The frame that carries a forklift's forks has two upright side plates. This piece closes it at the top and is the base for a frame that steadies tall loads. x runs from the centre, y forward from the load wheels' axle.

- Side plates: x 525 to 545 on each side, y 165 to 280, with level top edges.
- Two upright arms, 12 mm thick, stand on top at x ±180, from y 192.5 to 272. Each may be pushed rearward with 550 N, 480 mm up.
- A depth camera, 130 × 40 mm, hangs underneath with M6 threads at x ±45, y 256.
- Loads rest against the plane y 280, so nothing may pass it.
- Production: 200 a year, indoors.

The push on each arm is 550 N × 0.48 m = 264 N m, and it twists the piece between arm and side plate. A flat plate 15 mm thick and 87.5 mm deep takes that with about 45 MPa of shear. It gives by up to 6 mm at the point of the push, over 345 mm of free length. I accept that for a surface that only steadies the load; a box would be stiffer but would cost more welding.

The plate runs the full 1,090 mm over both side plates, so it is welded on top of them and holds them square. Its front edge lies in the load plane, and its rear edge is flush with the arms' backs.

It is laser cut from S355. The only holes are two of 6.6 mm for the camera's screws.

CAD program (FreeCAD, mm):

```python
"""Shifter top."""

import FreeCAD as App
import Part
from FreeCAD import Vector

CLEAR = {3: 3.4, 4: 4.5, 5: 5.5, 6: 6.6, 8: 9, 10: 11, 12: 13.5, 16: 17.5, 20: 22}  # clearance holes, ISO 273 medium


def grid(xs, ys):
    return [(x, y) for x in xs for y in ys]


def both(value):
    return (-value, value)


def size(span):
    return span[1] - span[0]


def around(centre, points):
    return [(centre[0] + u, centre[1] + v) for u, v in points]


FORK_FACE = 280
SHAFT_AT = (230, 755)
SHIFTER_X, SHIFTER_TOP = (525, 545), (850, 865)
HOOP_TUBE = (25, 2.5)
SHIFTER_BACK = SHAFT_AT[0] - 65
HOOP_Y = SHIFTER_BACK + 15
CAMERA_Y, CAMERA_SCREWS = 256, grid(both(45), (0,))

thickness = size(SHIFTER_TOP)
us, vs = both(SHIFTER_X[1]), (HOOP_Y + HOOP_TUBE[0] / 2, FORK_FACE)

result = Part.makeBox(size(us), size(vs), thickness, Vector(us[0], vs[0], 0))
for x, y in around((0, CAMERA_Y), CAMERA_SCREWS):
    result = result.cut(Part.makeCylinder(CLEAR[6] / 2, thickness + 2, Vector(x, y, -1)))

Part.show(result)
```
